Water that creeps up a caster's stem must not reach the electronics inside a robotic mower, so the top of each caster's tower needs a closed cover. Taking the tower's top face as zero, the plastic tower is 20.6 mm across there and 20.7 mm at 7 mm below, and bracing ribs begin 9 mm below. A bush flange 19 mm across covers the first 2 mm above zero; the stem, with a 16 mm clip and a magnet on its end, stands up to 19 mm high and drops 9 mm whenever the mower is lifted. A circuit board lies 22 mm above zero and senses the magnet through the cover. There is no load but splashed water, and each mower has two casters, which makes 40,000 covers a year.

The cover only has to seal and stay put, and it shouldn't need a fastener. A soft TPE moulding can grip the tower by itself. Its bore is about 0.5 mm smaller than the tower over the 7 mm that it overlaps, so it stretches on and seals all round. The skirt ends 2 mm above the bracing ribs. A lead-in at the mouth helps it over the edge.

The wall is 2 mm. Inside, the ceiling lies 20 mm above the tower's top, 1 mm over the raised magnet, and the bore leaves almost 2 mm round the clip. The roof is 1.8 mm thick and not magnetic, so the sensor sees the magnet through it.

Outside, the top ends 0.2 mm under the board. If the grip relaxes with age, the board keeps the cover from climbing off.

The model, in FreeCAD:

```python
"""Tower cap. Stretched over a caster's tower and held down by the sensor board: water that creeps up the stem stays outside the tub.

z points up the tower's axis from the ground, so the tower's top face lies at z = 124 (TOWER_TOP), not at zero.
"""

import math
import FreeCAD as App
import Part
from FreeCAD import Vector

RIB = 2.0
LEAST_DRAFT = 0.6
LEAD = 0.6
CASTER_DROP = 9
BUSH_FLANGE = 2
TOWER_D = 21
TOWER_TOP = 124
CLIP_Z = TOWER_TOP + BUSH_FLANGE + CASTER_DROP
STEM_TOP = CLIP_Z + 5
SENSOR_Z = STEM_TOP + 6


def slope(height, angle):
    return abs(height) * math.tan(math.radians(angle))


def peg(d, z0, z1, draft=LEAST_DRAFT):
    """A round boss or core pin along z: d across at z0, narrowing toward z1."""
    height = abs(z1 - z0)
    return Part.makeCone(d / 2, d / 2 - slope(height, draft), height, Vector(0, 0, z0), Vector(0, 0, z1 - z0))


def bore_hole(shape, d, z0, z1, draft=LEAST_DRAFT, lead=LEAD):
    """A cored hole along z from its mouth at z0 to z1, with a lead-in."""
    way, r = (1 if z1 > z0 else -1), d / 2
    axis = Vector(0, 0, way)
    mouth = Part.makeCone(r + lead, r, lead, Vector(0, 0, z0), axis)
    core = Part.makeCone(r, r - slope(z1 - z0, draft), abs(z1 - z0) - lead, Vector(0, 0, z0 + way * lead), axis)
    return shape.cut(mouth).cut(core)


skirt, top, bore = TOWER_TOP - 7, SENSOR_Z - 0.2, TOWER_D - 0.8
cap = peg(bore + 2 * RIB, skirt, top)
cap = cap.makeFillet(1.5, [e for e in cap.Edges if e.CenterOfMass.z > top - 0.1])
cap = bore_hole(cap, bore, skirt, top - 1.8)

result = cap
Part.show(result)
```
